Inside a robot's wrist, torque has to get from a belt pulley to a small bevel pinion on the same axis. Positions are counted from the apex of the bevel gears' cones toward the pulley.

The pinion has a 6 mm bore from 11 to 24 mm and an M3 set screw at 20 mm; its place sets the gear mesh. Two ball bearings, 10 × 19 × 5 mm, lie from 27 to 32 and from 44 to 49 mm; their inner rings turn and must be tight. Between them a 10 × 16 × 4 mm shaft seal, from 39 to 43 mm, runs on the shaft and keeps the grease from the belt. The pulley has a 10 mm bore from 50 to 59 mm, with a keyway for a 3 × 3 × 8 mm key, and a 1 mm spacer parts it from the bearing. The belt pulls at 46.5 mm.

Peak torque is 2 N m, reversing, at up to about 1500 rpm. The pinion's end runs in grease. 400 a year.

The 6 mm nose is the weak point, so I check it first: 2 N m gives 2000 / (π × 6³ / 16) = 47 MPa in torsion, a little more at its flat. Bending is worse. The teeth take the 2 N m at a mean radius of 6.4 mm, so they push sideways with 313 N, 11.2 mm ahead of the collar. That gives 3500 / (π × 6³ / 32) = 165 MPa, reversed at every turn, and 184 MPa together with the torsion.

42CrMo4, quenched and tempered to 1000 MPa and turned, bears about 430 MPa under reversal. But a sharp corner between nose and collar can more than double the stress, and would leave the nose no sure margin. The set screw's flat ends 1 mm ahead of it, where 313 N × 10.2 mm = 3200 N mm still bends a slightly weaker section. So that corner and both ends of the flat have a radius of 0.5 mm. The peak is then about 1.65 × 184 = 304 MPa, which is safe. The pinion's designer is asked for a chamfer of 0.7 mm on the bore's end at the collar, to clear the corner's radius.

The nose is 0.03 mm under the pinion's bore and the pinion is bonded on. Over the 12.3 mm of length that the bore's chamfer leaves, the bond sees 2.9 MPa. A flat from 17 to 23 mm gives the set screw a hold as well.

A collar of 12.5 mm from 24 to 27 mm is the only fixed stop: the pinion seats on one side of it and the inner bearing on the other, so one collar sets the pinion's place. The bearing seats are 10.01 mm across for a light press, and the seal's lip runs on the same diameter between them. This length is plunge-ground, as a turned track would pump grease past the lip. The last 10 mm drop to 9.98 mm, so the pulley slides on over its key. The belt pulls in the middle of the outer bearing and hardly bends the shaft.

CAD program (CadQuery, mm):

```python
"""Bevel shaft. On axis 5, from the belt of axis 6 to the bevel pinion."""

import cadquery as cq

PRESS = 0.01
BOND = 0.03  # a shaft is this much under a hub that is bonded on

PULLEY_BORE = 10
PULLEY_KEY = (3, 8)
KEY_SEAT = 3.2
CHEEK_OUT = 64
TRUNNION_NOSE = (26, 31)
BEARING_6A = (10, 19, 5)
MODULE_6 = 1
PINION_6_TEETH = 12
GEAR_6_TEETH = 80
OFFSET_6 = MODULE_6 * (PINION_6_TEETH + GEAR_6_TEETH) / 2
BEVEL_SHAFT = (6, 11, 24, 12.5, 27, 59)  # from the cones' apex: nose d, its start and end; collar d and its end; far end
BEVEL_SHAFT_FLAT = 2.6
BEVEL_SHAFT_ROUND = 0.5  # radius of the nose's corner at the collar, and of its flat's ends, against fatigue
BREAK = 0.5  # chamfer on turned edges

JOURNAL_END = CHEEK_OUT + TRUNNION_NOSE[1] - OFFSET_6
BEVEL_PINION_FLAT = (BEVEL_SHAFT_FLAT, 17, 23)

nose_d, nose_start, nose_end, collar_d, collar_end, far_end = BEVEL_SHAFT
nose_r = (nose_d - BOND) / 2
collar_r = collar_d / 2
journal_r = (BEARING_6A[0] + PRESS) / 2
pulley_r = (PULLEY_BORE - 0.02) / 2

shaft = (
    cq.Workplane("XZ")
    .moveTo(0, nose_start)
    .lineTo(nose_r - BREAK, nose_start)
    .lineTo(nose_r, nose_start + BREAK)
    .lineTo(nose_r, nose_end - BEVEL_SHAFT_ROUND)
    .tangentArcPoint((BEVEL_SHAFT_ROUND, BEVEL_SHAFT_ROUND))
    .lineTo(collar_r, nose_end)
    .lineTo(collar_r, collar_end)
    .lineTo(journal_r, collar_end)
    .lineTo(journal_r, JOURNAL_END)
    .lineTo(pulley_r, JOURNAL_END)
    .lineTo(pulley_r, far_end - BREAK)
    .lineTo(pulley_r - BREAK, far_end)
    .lineTo(0, far_end)
    .close()
    .revolve(360, (0, 0), (0, 1))
)

# a flat with rounded ends on the shaft's +x side
at, z0, z1 = BEVEL_PINION_FLAT
flat = (
    cq.Workplane("XY")
    .box(20, 40, z1 - z0, centered=(False, True, False))
    .edges("|Y and <X")
    .fillet(BEVEL_SHAFT_ROUND)
    .translate((at, 0, z0))
)

key = (
    cq.Workplane("YZ", origin=(KEY_SEAT, 0, (JOURNAL_END + far_end) / 2))
    .slot2D(PULLEY_KEY[1], PULLEY_KEY[0], 90)
    .extrude(PULLEY_KEY[0])
)

result = shaft.cut(flat).cut(key)
```
